A handwheel drives a worm through this horizontal shaft. Distances run along it from the worm's middle; the handwheel is on the plus side.

- Bushes: 10 mm bore from -24 to -34 mm, and 14 mm bore from 24 to 34 mm, with an O-ring just outside the second.
- Worm: 14 mm bore, 44.2 mm long, held by a 4 mm cross pin at 16.5 mm. A bronze washer of 10.2 mm bore lies between it and the smaller bush.
- Handwheel hub: 14 mm bore from 122 to 146 mm, with a 4 mm cross pin at 126 mm.

The shaft is pushed in from the handwheel's side, with the worm already in place. The outer end is exposed to damp and hands.

Someone may heave with 200 N at 102 mm radius. The teeth then load the smaller bush with about 3.5 kN. Make it for 2,000 gearboxes a year.

Entry from one side decides the form: a 9.96 mm journal leads, and a 13.96 mm shaft follows, 180 mm in all. Both are turned from C45 bar, with chamfers at the ends, and zinc plated because the outer part stands in the open.

The step lies level with the worm's end, 22.1 mm from its middle, so both bear on the same bronze washer.

The journal is most loaded at that step. The bush's middle is 6.9 mm away: 3,500 × 6.9 / 97 = 249 MPa in bending. C45 yields from about 340 MPa, so it holds, though without much to spare. No torque passes there, as the worm takes it all before.

The full 14 mm runs on through the larger bush and the O-ring to the end of the hub. Two 4 mm cross holes, at 16.5 and 126 mm, take the pins for worm and hub. They are parallel, so both are drilled in one setting.

Two edges pass through the O-ring when the shaft is pushed in, and neither may cut it. The step has a cone 0.7 mm deep and 2 mm long, which is about 19 degrees; a plain 0.5 mm chamfer would stand at 45, more than twice as steep as an O-ring safely rides up. The rims of the hole at 16.5 mm are rounded by 0.3 mm, because the ring is squeezed by about 0.23 mm and springs that far into the hole, where a sharp rim would shave it. The hole at 126 mm never reaches the ring, so it stays plain.

The model, in build123d:

```python
"""Worm shaft."""

from build123d import *

LEFT = (-1, 0, 0)
STANDING = (Align.CENTER, Align.CENTER, Align.MIN)
CUT = Mode.SUBTRACT
PLAY = 0.04
THRUST_X = 27
ECCENTRIC_FLANGE = (34, 3)
SHAFT_D, JOURNAL_D, JOURNAL_END, SHAFT_END = 14, 10, 34, 146
THRUST_T, END_PLAY = 1.5, 0.8  # thickness of the thrust washer at each end of the worm; the worm's play along the shaft's axis
WORM_L = 2 * (THRUST_X - ECCENTRIC_FLANGE[1] - THRUST_T) - END_PLAY
WORM_PIN_AT, WHEEL_PIN_AT, CROSS_PIN = 16.5, 126, 4  # the handwheel's pin goes through its boss, where a punch passes the rim
RING_LEAD, RIM_ROUND = (0.7, 2), 0.3  # spare the O-ring that the shaft is pushed through: depth and length of the step's cone, and the radius on the rims of the worm pin's hole


def outline(points):
    """A face through corners (u, v) or (u, v, radius)."""
    with BuildSketch() as face:
        Polygon(*[p[:2] for p in points], align=None)
        for u, v, radius in (p for p in points if len(p) == 3):
            fillet(face.vertices().sort_by_distance((u, v, 0))[0], radius)
    return face.sketch


def turn(points, axis=Axis.Z, mode=Mode.ADD):
    """Revolves corners (radius, height) about z or y. About z, the seam lies on +y, clear of the cross holes' rims."""
    revolve((Plane.YZ if axis == Axis.Z else Plane.XY) * outline(points), axis, mode=mode)


def holes(spots, way, d, depth, pitch=0, run_out=2.5):
    """Like holes, for drill; with a pitch they are tapped, and drilled run_out pitches deeper."""
    return spots, way, d, depth, pitch, run_out


def drill(*sets):
    for spots, way, d, depth, pitch, run_out in sets:
        with Locations(*[Plane(p, z_dir=way).location for p in spots]):
            Cylinder(d / 2, depth, align=STANDING, mode=CUT)
            if pitch:
                Cylinder((d - pitch) / 2, depth + run_out * pitch, align=STANDING, mode=CUT)


def rod(d, start, end, edge=0.5, lead=None):
    """Chamfered at both ends, or with a cone of that depth and length at its start."""
    depth, length = lead or (edge, edge)
    turn([(0, start), (d / 2 - depth, start), (d / 2, start + length), (d / 2, end - edge), (d / 2 - edge, end), (0, end)])


SHAFT_PIN_HOLES = holes([(SHAFT_D / 2, 0, z) for z in (WORM_PIN_AT, WHEEL_PIN_AT)], LEFT, CROSS_PIN, SHAFT_D)

with BuildPart() as shaft:
    rod(SHAFT_D - PLAY, -WORM_L / 2, SHAFT_END, lead=RING_LEAD)
    rod(JOURNAL_D - PLAY, -JOURNAL_END, 0)
    drill(SHAFT_PIN_HOLES)
    middles = [(edge, edge @ 0.5) for edge in shaft.edges()]
    fillet([edge for edge, p in middles if abs(p.X) > CROSS_PIN and abs(p.Z - WORM_PIN_AT) < CROSS_PIN], RIM_ROUND)  # both rims of the worm pin's hole

result = shaft.part
```
